A compound gear in a servo turns on a fixed pin, and this bush is the running surface between the two.

- Pin: hardened and ground steel, 1.99 mm.
- Gear: steel, with a ground bore of 3.00 mm right through its 5.15 mm length. The first 3.35 mm, from the end where the bush enters, lie under the teeth. Over the remaining 1.8 mm a wheel is pressed on from outside, which closes the bore there by about 0.01 mm.
- Running play on the pin: about 0.03 mm, after all pressing.
- Side load at stall: about 150 N. Speed: up to 390 rpm, reversing.
- Greased once, for life.
- Yearly need: 50,000.

The play on the pin decides everything here, and a wheel pressed on outside would squeeze about 0.01 mm of it away. The bush is therefore tight only under the teeth. There it measures 3.01 mm for 2.75 mm of its length, a light press of 0.01 mm. Beyond that it steps down to a pilot of 2.9 mm, which stands clear of the closed part of the bore and also guides the bush in.

It runs the full 5.15 mm less a 0.15 mm chamfer at each end, so the stall load is 150 N / (2.03 × 4.85 mm) = 15 MPa, modest for greased phosphor bronze on a hardened pin. The bore is 2.03 mm; the press closes it by less than 0.01 mm and leaves about 0.03 mm.

Bore and outside are turned in one chucking so that they run true, and the seat is then ground. Both ends of the bore are chamfered for the pin.

The part in build123d (millimetres):

```python
"""Gear bush."""

from build123d import *

Z_HIGH_SEAM = 13.8
LEAD_IN, SHORT_LEAD_IN = 0.3, 0.15  # the short one where a wall or seat has no room for more
EDGE = 0.1  # broken edges and small gaps
FACE_1, FACE_2, FACE_3, FACE_4 = 0.8, 1.0, 1.6, 3.0  # widths of the wheels
WHEEL_GAP = 0.35
HUB_PROUD = 0.2  # the upper thrust faces stand above the third wheel
BUSH_FLANGE = 0.2
Z_WHEEL_1 = Z_HIGH_SEAM + BUSH_FLANGE
Z_WHEEL_2 = Z_WHEEL_1 + FACE_1 + WHEEL_GAP
Z_PINION_3 = Z_WHEEL_2 + FACE_2 + WHEEL_GAP
Z_WHEEL_4 = Z_PINION_3
Z_WHEEL_3 = Z_WHEEL_4 + FACE_4 + WHEEL_GAP
RUNNING_D = 2.03  # the bush's reamed bore; pressing closes it by less than 0.01, which leaves 0.03 of play
GEAR_BUSH_D, GEAR_BUSH_PRESS, GEAR_BUSH_PILOT_D = 3, 0.01, 2.9  # ground in ground


def rims(part, diameter, z):
    """The round edges of that diameter at that height."""
    return [e for e in part.edges().filter_by(GeomType.CIRCLE) if abs(2 * e.radius - diameter) < 0.005 and abs(e.arc_center.Z - z) < 0.005]


PINION_3_WIDTH = Z_WHEEL_3 - Z_PINION_3
SPIGOT_3 = FACE_3 + HUB_PROUD


def gear_bush_outline(width, spigot):
    """Diameter and height along a bush's outside. It is tight only within the pinion's teeth;
    its pilot stands clear of the spigot, so the wheel's press does not reach the running bore."""
    seat, length = GEAR_BUSH_D + GEAR_BUSH_PRESS, width + spigot
    return [(seat, 0), (seat, width - 2 * LEAD_IN), (GEAR_BUSH_PILOT_D, width - LEAD_IN), (GEAR_BUSH_PILOT_D, length - EDGE), (GEAR_BUSH_PILOT_D - 2 * EDGE, length)]


width = PINION_3_WIDTH
spigot = SPIGOT_3

outline = gear_bush_outline(width, spigot)
length = outline[-1][1]
with BuildPart() as bush:
    with BuildSketch(Plane.XZ):
        Polygon(*[(d / 2, z) for d, z in [(RUNNING_D, 0), *outline, (RUNNING_D, length)]], align=None)
    revolve(axis=Axis.Z)
    chamfer(rims(bush, RUNNING_D, 0) + rims(bush, RUNNING_D, length), SHORT_LEAD_IN)

result = bush.part
```
